The head of a human-shaped robot needs a fixed upright inside its neck, standing on a steel cap plate whose top face is the datum. A steel ring plate is welded round the upright with its underside at 89 mm, and above that the upright passes a round 40 mm hole in the head's floor. Its front face takes the head's bracket by two M4 screws at 194 and 208 mm and a lamp board's two M3 spacers at 223 and 257 mm, all put in from the front with no access behind. One 4 mm lead and two of 1.6 mm must climb hidden from an 18 mm hole in the cap plate; a push on the head reaches 80 N at 240 mm, and 150 robots are built a year.

A hollow section hides the leads and offers a flat front for the bracket, so I take square steel tube. At 25 x 25 its rounded corners pass the 40 mm hole, and the 19 mm bore sits over the 18 mm hole below.

The wall comes from the threads. Nothing can hold a nut inside, so the screws must bite in the tube itself. A 3 mm wall gives M4 about four turns and M3 six. In bending it has plenty in hand: 80 x 240 = 19.2 N m on 1,560 mm³, the rounded corners allowed for, is 12 MPa.

S235 welds readily to the cap plate and the ring. The length is 274, which leaves 17 above the top spacer. The tube is sawn square, and the four holes are drilled and tapped through the front wall only.

The part in CadQuery (millimetres):

```python
"""Neck post."""

import cadquery as cq

SHOULDER_Z = 1122
FACE_Z = 1362
POST = 25
POST_WALL = 3
POST_TOP = 1396
POST_SCREWS_Z = (1316, 1330)
EYE_HOLES = (17, -17)


def square_tube(size, wall, length):
    bore = size - 2 * wall
    outer = cq.Workplane("XY").rect(size, size).extrude(length).edges("|Z").fillet(1.5 * wall)
    inner = cq.Workplane("XY").rect(bore, bore).extrude(length).edges("|Z").fillet(0.5 * wall)
    return outer.cut(inner)


front = cq.Workplane("YZ", origin=(POST / 2, 0, 0))

post = (
    square_tube(POST, POST_WALL, POST_TOP - SHOULDER_Z)
    .copyWorkplane(front)
    .pushPoints([(0, FACE_Z + z - SHOULDER_Z) for z in EYE_HOLES])
    .hole(3, 2 * POST_WALL)
    .copyWorkplane(front)
    .pushPoints([(0, z - SHOULDER_Z) for z in POST_SCREWS_Z])
    .hole(4, 2 * POST_WALL)
)

result = post
```
